Two live copper shells of a sealed vacuum capacitor need a rigid insulating wall between them. Their facing rims, both 51 mm outside and 48 mm inside, stand on one axis 31.2 mm apart, of which a vacuum-tight joint takes 0.1 mm at each end, and electrodes and a bellows up to 45 mm across must move freely inside. The wall sees 4.5 kV peak at 13.56 MHz in use and 7.5 kV in the factory test, one atmosphere of clean, dry air outside with about 206 N of end load from it, 730 °C once when the body is sealed in a vacuum furnace, and up to 125 °C afterwards; 3,000 are needed a year.

The wall must insulate at radio frequency, hold a vacuum and survive 730 °C, which rules out plastics. Alumina does all three. The tube is pressed, fired and ground, and its ends are metallised so that braze wets them.

It is 31 mm tall, which leaves the 0.1 mm for each joint. The 47 mm bore clears the moving parts by 1 mm all round. At 56 mm outside, each end stands 2.5 mm beyond the copper rim, which leaves room for a braze fillet. This adds nothing to the path over the outer surface, for metallising and braze cover each end out to the chamfer: the path is about 31 mm. The test's 7.5 kV is then 0.24 kV/mm on average, far below the 3 kV/mm or so at which air breaks down.

The 0.3 mm chamfers keep the brittle edges from chipping. They leave a flat from 47.6 to 55.4 mm diameter, so the whole 48 to 51 mm rim lands on it.

Strength doesn't set the 4.5 mm wall: 206 N on a rim of 233 mm² is 0.9 MPa. A plain tube with an even wall also fires without much warping.

The part in CadQuery (millimetres):

```python
"""Ceramic tube."""

import cadquery as cq

EDGE = 0.3
CERAMIC_D = 56
CERAMIC_H = 31
CERAMIC_BORE = 47

result = (
    cq.Workplane("XY")
    .circle(CERAMIC_D / 2)
    .circle(CERAMIC_BORE / 2)
    .extrude(CERAMIC_H)
    .edges("%CIRCLE")
    .chamfer(EDGE)
)
```
